This frame is the front of a vacuum oven's cabinet, behind door and control column. Datum: the cabinet's left side, front and underside. It fits between shell sides at x 1 and 709, floor at z 1.5 and roof at z 499.

- A hot chamber, 421 × 351 mm with 28 mm corners, passes through at (429, 250) and may not touch. Its gasket's foot reaches 14 mm out over the frame; three 3.5 mm tapping screws a side, 145 mm apart and 24.5 mm out, hold its retainers.
- Valves 30 mm across pass at x 31 and 111. The column takes four M4 screws, 90 × 468 mm about (71, 250). The edge of its right side stands on this sheet at x 141 to 142.
- Hinges: M6 bolts at x 663 and 691, z 27 and 473.5, each pair in a tapped plate of 50 × 30 × 6 mm welded behind this sheet. Pull on the upper pair's bracket: 150 N.
- Latch keeper: M10 at (178, 282), in a tapped plate of 30 × 60 × 10 mm welded behind this sheet, pulled forward with 190 × 266 / 517 = 98 N.
- The side panel's M3 screw enters from the left at z 467, 34 mm back.

Yearly need: 1,000.

Everything at the front hangs on this sheet, while the hot chamber must pass through it without contact. I use 1.5 mm steel DC01, laser cut with four folded flanges, welded into the cabinet and powder coated.

The chamber's opening is 427 × 357 mm with 31 mm corners, which leaves 3 mm of air all round. The gasket's foot then still has 11 mm of sheet to lie on. The valves and pipes get an opening of 122 × 444 mm, 6 mm clear of the valves at each side. Between the two openings stands a web 83.5 mm wide, which carries the keeper. Alone, even with both ends held fast, it would bow forward by 98 × 357³ / (192 × 210,000 × 23.5) = 4.7 mm. The column's edge, 36.5 mm beside the keeper, holds it back, so that it can only twist, by 98 × 36.5² × 357 / (4 × 80,000 × 94) = 1.5 mm at the keeper. The keeper is therefore set with the column screwed on.

The side flanges are 42 mm deep, so that the side panel's nut, 34 mm back, sits in solid sheet. Top and bottom flanges are 20 mm.

Holes of 5 mm for the M4 screws let the column be set true before tightening. The 7 mm holes for the M6 hinge bolts only clear them, as their tapped plates are welded on; the door is set true in the hinges' own 7 mm holes. The retainers' screws cut their own threads in 2.8 mm holes.

The part in build123d (millimetres):

```python
"""Front frame, seen from the front. The origin is the middle of its front face, 355 from the cabinet's left side and 250.25 above its underside;
x runs to the right, y up and z forward. The constants' heights count from the bench, 68 below the underside."""

from build123d import *

CLEARANCE = {2.2: 2.4, 3: 3.4, 4: 4.5, 5: 5.5, 6: 6.6, 10: 11}  # ISO 273
WIDE_CLEARANCE = {3: 4, 3.5: 4.5, 4: 5, 5: 6, 6: 7}  # where a folded piece is set true before its screws are tightened
CLINCH = {3: (6.3, 4.2, 1.5), 4: (7.9, 5.4, 2), 6: (11, 8.7, 4)}  # body, hole in the sheet, height
WIDTH, DEPTH, HEIGHT = 710, 415, 500
BASE_Z = 68  # underside, on the castors
MID_Z, TOP_Z = BASE_Z + HEIGHT / 2, BASE_Z + HEIGHT
SKIN_T = 1
FRAME_T = 1.5
BASE_T = 1.5
FRAME_W, FRAME_H = WIDTH - 2 * SKIN_T, HEIGHT - SKIN_T - BASE_T
FRAME_Z = BASE_Z + BASE_T + FRAME_H / 2
FRAME_SIDE = 42
FRAME_FLANGE = 20
REAR_SCREW_PILOT = 2.8
CHAMBER_GAP = 3
CORNER_GAP = 0.2
PANEL_SCREW_PITCH, PANEL_SCREW_Z = 347, 535
COLUMN_W = 142
COLUMN_X = COLUMN_W / 2
COLUMN_SCREWS = (90, 468)
BAY_OPENING = (122, 444)  # in the front frame, behind the column
DOOR_GAP = 6
DOOR_W = WIDTH - COLUMN_W - DOOR_GAP
DOOR_X = WIDTH - DOOR_W / 2  # the middle of door, window and chamber
HINGE_X = 677
HINGE_T = 4
HINGE_BOLT_DROP = 32
HINGE_BOLT_PITCH = 28
HINGE_BOLT = (6, 12)
BUSH_FLANGE = 1
DOOR_END_PLAY = 0.5
UPPER_HINGE_Z = TOP_Z + BUSH_FLANGE + DOOR_END_PLAY + HINGE_T
LOWER_HINGE_Z = BASE_Z - BUSH_FLANGE - HINGE_T
HANDLE_X = 178
KEEPER_Z = MID_Z + 32
KEEPER_THREAD = 10
CHAMBER_W = 415
CHAMBER_H = 345
CHAMBER_R = 25
WALL = 3
OUTER_W, OUTER_H = CHAMBER_W + 2 * WALL, CHAMBER_H + 2 * WALL
RETAINER_SCREW_PITCH = 145
RETAINER_HOLE = 27.5
UP = (0, 0, 1)
LEFT = (-1, 0, 0)
RIGHT = (1, 0, 0)
FRONT = (0, -1, 0)
BACK = (0, 1, 0)
BELOW = (Align.CENTER, Align.CENTER, Align.MAX)
CUT = Mode.SUBTRACT


def at(x, y, z, toward=UP, across=None):
    """A place whose z points toward; on a wall its x lies to the right of someone who faces it, and its y upward."""
    return Location(Plane((x, y, z), across or {BACK: LEFT, LEFT: FRONT, RIGHT: BACK}.get(toward, RIGHT), toward))


def row(middle, pitch, count=2):
    return [middle + pitch * (k - (count - 1) / 2) for k in range(count)]


def corners(pitches, middle=(0, 0)):
    return [(u, v) for v in row(middle[1], pitches[1]) for u in row(middle[0], pitches[0])]


HINGE_BOLT_ZS = (LOWER_HINGE_Z + HINGE_BOLT_DROP, UPPER_HINGE_Z - HINGE_BOLT_DROP)
HINGE_BOLTS = [(x, z) for z in HINGE_BOLT_ZS for x in row(HINGE_X, HINGE_BOLT_PITCH)]
PANEL_SCREW_YS = row(DEPTH / 2, PANEL_SCREW_PITCH)
RETAINER_SCREW_XS = row(0, RETAINER_SCREW_PITCH, 3)
MOUTH_SIDES = [Rot(0, 0, 90 * k) * Pos(0, (CHAMBER_H, CHAMBER_W)[k % 2] / 2) for k in range(4)]  # about the chamber's middle, y outward


def folded(points, t, r=None):
    """The section of a sheet folded along these corners of its middle plane; inside radius r, or one thickness."""
    with BuildSketch() as section:
        with BuildLine():
            FilletPolyline(*points, radius=(r or t) + t / 2)
        trace(line_width=t)
    return section.sketch


def channel(width, depth, t, lip=0):
    """A U with its back on the x axis and its legs toward -y, turned inward by lip."""
    x, y = (width - t) / 2, -t / 2
    leg = [(x, y), (x, t / 2 - depth), (width / 2 - lip, t / 2 - depth)] if lip else [(x, y), (x, -depth)]
    return folded([(-u, v) for u, v in reversed(leg)] + leg, t)


def pan(w, h, depth, t, lips=(0, 0), end_depth=None, closed=True):
    """A tray folded from one sheet, its outer face on z = 0 and four flanges toward -z. lips: on the sides and on the ends."""
    bend = 2 * t
    with BuildPart() as tray:
        extrude(Plane.XZ * channel(w, depth, t, lips[0]), h / 2 - bend, both=True)
        extrude(Plane.YZ * channel(h, end_depth or depth, t, lips[1]), w / 2 - bend, both=True)
        if closed:  # the flanges run on past their bends and meet at the corners
            with Locations([(x, 0, -bend) for x in row(0, w - t)]):
                Box(t, h, depth - bend - (bend if lips[0] else 0), align=BELOW)
            with Locations([(0, y, -bend) for y in row(0, h - t)]):
                Box(w - 2 * (t + CORNER_GAP), t, depth - bend - (bend if lips[1] else 0), align=BELOW)
    return tray.part


with BuildPart() as frame:
    add(pan(FRAME_W, FRAME_H, FRAME_SIDE, FRAME_T, end_depth=FRAME_FLANGE, closed=False))
    with BuildSketch(), Locations((-WIDTH / 2, -FRAME_Z)):
        with Locations((DOOR_X, MID_Z)):
            RectangleRounded(OUTER_W + 2 * CHAMBER_GAP, OUTER_H + 2 * CHAMBER_GAP, CHAMBER_R + WALL + CHAMBER_GAP)
        with Locations((COLUMN_X, MID_Z)):
            RectangleRounded(*BAY_OPENING, 6)
            with Locations(*corners(COLUMN_SCREWS)):
                Circle(WIDE_CLEARANCE[4] / 2)
        with Locations(*HINGE_BOLTS):
            Circle(WIDE_CLEARANCE[HINGE_BOLT[0]] / 2)
        with Locations((HANDLE_X, KEEPER_Z)):
            Circle(CLEARANCE[KEEPER_THREAD] / 2)
        with Locations((DOOR_X, MID_Z)), Locations(*MOUTH_SIDES), Locations([(x, RETAINER_HOLE) for x in RETAINER_SCREW_XS]):
            Circle(REAR_SCREW_PILOT / 2)
    extrude(amount=-FRAME_T, mode=CUT)
    with Locations(at(-FRAME_W / 2, PANEL_SCREW_Z - FRAME_Z, -PANEL_SCREW_YS[0], LEFT)):
        Hole(CLINCH[3][1] / 2, FRAME_T)

result = frame.part
```
